- Cap of a soap pump's cylinder. It closes the mouth, guides the moving sleeve, stops the stem at the top and keeps the swivelling closure on the pump.
- Datum: the cylinder's top rim, up positive.
- Cylinder: mouth 15.0 mm, at least 14.7 mm down to −15 mm; rim 17.0 mm outside, with a 17.6 mm bead whose underside is at −1.3 mm.
- Closure: hole 18.2 mm, top of its web at −2.6 mm. It must turn freely.
- Sleeve: 11.5 mm polished steel, lower end at −3.0 mm at rest; slides down 11 mm and turns.
- Stem: flange 13.2 mm, to be stopped with its top face at −13.8 mm. There it should shut the air path; once it moves down, air must pass, round the bush's end, to a 1.5 mm vent in the cylinder's wall at −13.0 mm.
- A steel cover lies above, at +1.5 mm.
- Upward load on the stop: 58 N.
- Wet and soapy; 100,000 a year.

Four jobs meet at the cylinder's mouth, and one PP moulding does them all.

A bush reaches down to −13.8 mm, and its lower end is the stop. The stem's flange bears on a ring from 12.06 to 13.2 mm, 22.6 mm², so 58 N gives 2.6 MPa. The same closed ring shuts the air path at rest. The bush's bore starts at 11.8 mm and widens downwards with draft. It guides the sleeve with 0.15 mm a side at the top, and air passes through that clearance while the pump is pressed. At its end the bush is 14.1 mm outside, which leaves the air 0.3 mm a side in the cylinder to reach the vent.

A 15.2 mm plug is up to 0.2 mm tight in the mouth and seals it. Outside, a short skirt snaps over the cylinder's bead by 0.3 mm a side, shallow enough to strip from the core. The skirt is 19.6 mm across, wider than the closure's 18.2 mm hole, and ends 0.5 mm above its web: the closure is trapped but turns. The snap's hold at 58 N is to be tested.

CAD program (FreeCAD, mm):

```python
"""Retainer. Origin under its cap, 0.2 mm above the cylinder's rim. A bush that guides the sleeve just under the steel cover's hole; its lower end is the upper stop."""

import FreeCAD as App
import Part
from FreeCAD import Vector
from math import radians, sin, tan

SLEEVE_D = 11.5
WALL, WEB, DRAFT, BORE_DRAFT = 1, 1.2, 1, 0.5  # walls, plates and draft angles
TIGHT = 0.2
LAND = 2.8
LEAD = 0.3
PLAY = 0.3
SNAP_PLAY = 0.2
CORNER = 0.3
BARB = 0.3
BEAD_DROP = 1.5
HOUSING_MOUTH = 15
RIM_H = 4
RETAINER_L = 14


def taper(length, angle=DRAFT):
    """What draft adds to a diameter over this length."""
    return 2 * length * tan(radians(angle))


RIM_D = HOUSING_MOUTH + 2 * WALL
BEAD_D = RIM_D + 2 * BARB
RETAINER_D, RETAINER_SKIRT = BEAD_D + 2 * WALL, WEB + PLAY + SNAP_PLAY - RIM_H


def section(*corners):
    """Half a section through the axis, from corners (diameter, z); a third figure rounds the corner."""
    points = [Vector(c[0] / 2, 0, c[1]) for c in corners]
    edges, last = [], points[0]  # the first corner stays sharp
    for corner, before, point, after in zip(corners[1:], points, points[1:], points[2:] + points[:1]):
        if len(corner) == 3:
            radius = corner[2]
            back, ahead = (before - point).normalize(), (after - point).normalize()
            half_angle = back.getAngle(ahead) / 2
            start = point + back * (radius / tan(half_angle))
            end = point + ahead * (radius / tan(half_angle))
            middle = point + (back + ahead).normalize() * (radius / sin(half_angle) - radius)
            edges.append(Part.LineSegment(last, start).toShape())
            edges.append(Part.Arc(start, middle, end).toShape())
            last = end
        else:
            edges.append(Part.LineSegment(last, point).toShape())
            last = point
    edges.append(Part.LineSegment(last, points[0]).toShape())
    return Part.Face(Part.Wire(edges))


guide_d, widen = SLEEVE_D + PLAY, taper(RETAINER_L + WALL, BORE_DRAFT)
end_d = guide_d + widen + 2 * WALL
retainer = section(
    (guide_d + widen, -RETAINER_L), (end_d, -RETAINER_L, CORNER), (end_d + widen, -LAND - WALL),  # bush
    (HOUSING_MOUTH + TIGHT - taper(LAND - WALL), -LAND), (HOUSING_MOUTH + TIGHT + taper(WALL), 0, CORNER),  # plug that seals the mouth
    (BEAD_D, 0, CORNER),  # groove for the housing's rim
    (BEAD_D, BARB / 2 - BEAD_DROP), (RIM_D, -BEAD_DROP), (RIM_D, -BEAD_DROP - BARB), (BEAD_D, RETAINER_SKIRT),  # barb and lead-in
    (RETAINER_D, RETAINER_SKIRT), (RETAINER_D - taper(RIM_H), WALL, WALL / 2),  # skirt, which traps the closure
    (guide_d + 2 * LEAD, WALL), (guide_d, WALL - LEAD),  # lead-in and guide
).revolve(Vector(0, 0, 0), Vector(0, 0, 1), 360)

result = retainer
Part.show(result)
```
